A motor's outer rotor needs a ring that carries the flux behind its magnets and joins them to an aluminium carrier. Take z from the case's front face.

The 42 magnets reach out to radius 42.95 and lie from z 7.9 to 17.9; they are glued in. Each pole has 0.039 mWb, half of which returns each way.

The carrier has a skirt 85.09 across up to z 20.5. Above that, its disc is 80.4 across up to z 22, with six spokes at 60° steps whose metal may be displaced for locking. The ring goes on from the rear.

Around it all stands a fixed case with a bore of 90.5, a cover at z 22.5 and screw heads up to z 7.2.

It transmits 2.4 N m at up to 566 rpm, from -10 to 80 °C. Its own inertia should stay below 1,200 g cm². Quantity: 1,000 a year.

Flux decides the material and the wall. The ring is turned from S355 tube with a wall of 1.4 behind the magnets: 0.0195 mWb over 1.4 x 10 mm is 1.4 T. It weighs about 54 g and has an inertia of about 1,010 g cm², inside the limit.

The outside is 88.8, so it runs 0.85 clear of the case. The magnet bore is 86, which leaves 0.05 for glue. This bore and the press seat are cut in one chucking, to keep the magnets true to the shaft.

The press seat is 85, with 0.09 of interference. At -10 °C, 85 x 11e-6 x 30 = 0.028 is lost, and the rest still grips. The seat is only 2.2 long, so I don't rely on it alone. An inner flange 1.5 thick lands on the carrier's step, and six notches in it, 0.6 deep and 0.8 high, take metal staked from the spokes.

Black zinc protects the steel.

The model, in OpenSCAD:

```openscad
// Rotor ring. Steel ring that returns the magnets' flux; it is pressed on the carrier's skirt, and its flange is staked.

$fn = 96;
eps = 0.01;

EDGE = 0.2;  // broken edges
LEAD_IN = 0.4;  // height of the press seat's lead-in, and chamfer of the outer rear edge
OUTPUT_HOLES = 6;
SHEETS = 28;
SHEET_T = 0.35;
STACK_Z = 8;
STACK_H = SHEETS * SHEET_T;
COIL_Z = STACK_Z + STACK_H / 2;
MAGNET_L = 10;
MAGNET_Z = COIL_Z - MAGNET_L / 2;
MAGNET_STOP_Z = COIL_Z + MAGNET_L / 2;
IRON_D = 88.8;
IRON_BORE_D = 86;
IRON_FLANGE = 1.5;
SKIRT_D = 85;
CARRIER_D = 80.5;
CARRIER_TOP_Z = 22;
COLLAR_Z = CARRIER_TOP_Z - IRON_FLANGE;
// notches in the ring's flange; the carrier is staked into them at each spoke
STAKE_D = 3;
STAKE_REACH = 0.6;
STAKE_H = 0.8;
STAKE_R = CARRIER_D / 2 + STAKE_REACH - STAKE_D / 2;

// outlines as (radius, z), from the front to the rear
IRON_OUTSIDE = [
    [IRON_D / 2 - EDGE, MAGNET_Z],
    [IRON_D / 2, MAGNET_Z + EDGE],
    [IRON_D / 2, CARRIER_TOP_Z - LEAD_IN],
    [IRON_D / 2 - LEAD_IN, CARRIER_TOP_Z]
];
IRON_BORE = [
    [IRON_BORE_D / 2 + 0.3, MAGNET_Z],
    [IRON_BORE_D / 2, MAGNET_Z + 0.3],
    [IRON_BORE_D / 2, MAGNET_STOP_Z],
    [SKIRT_D / 2, MAGNET_STOP_Z + LEAD_IN],
    [SKIRT_D / 2, COLLAR_Z],
    [CARRIER_D / 2 + 0.3, COLLAR_Z],
    [CARRIER_D / 2, COLLAR_Z + 0.3],
    [CARRIER_D / 2, CARRIER_TOP_Z]
];

function reversed(points) = [for (i = [len(points) - 1 : -1 : 0]) points[i]];

// The notches of the rotor ring, open at the top.
module stakes() {
    for (i = [0 : OUTPUT_HOLES - 1])
        rotate([0, 0, i * 360 / OUTPUT_HOLES])
            translate([STAKE_R, 0, CARRIER_TOP_Z - STAKE_H])
                cylinder(d = STAKE_D, h = STAKE_H + eps);
}

difference() {
    rotate_extrude($fn = 360)
        polygon(concat(IRON_OUTSIDE, reversed(IRON_BORE)));
    stakes();
}
```
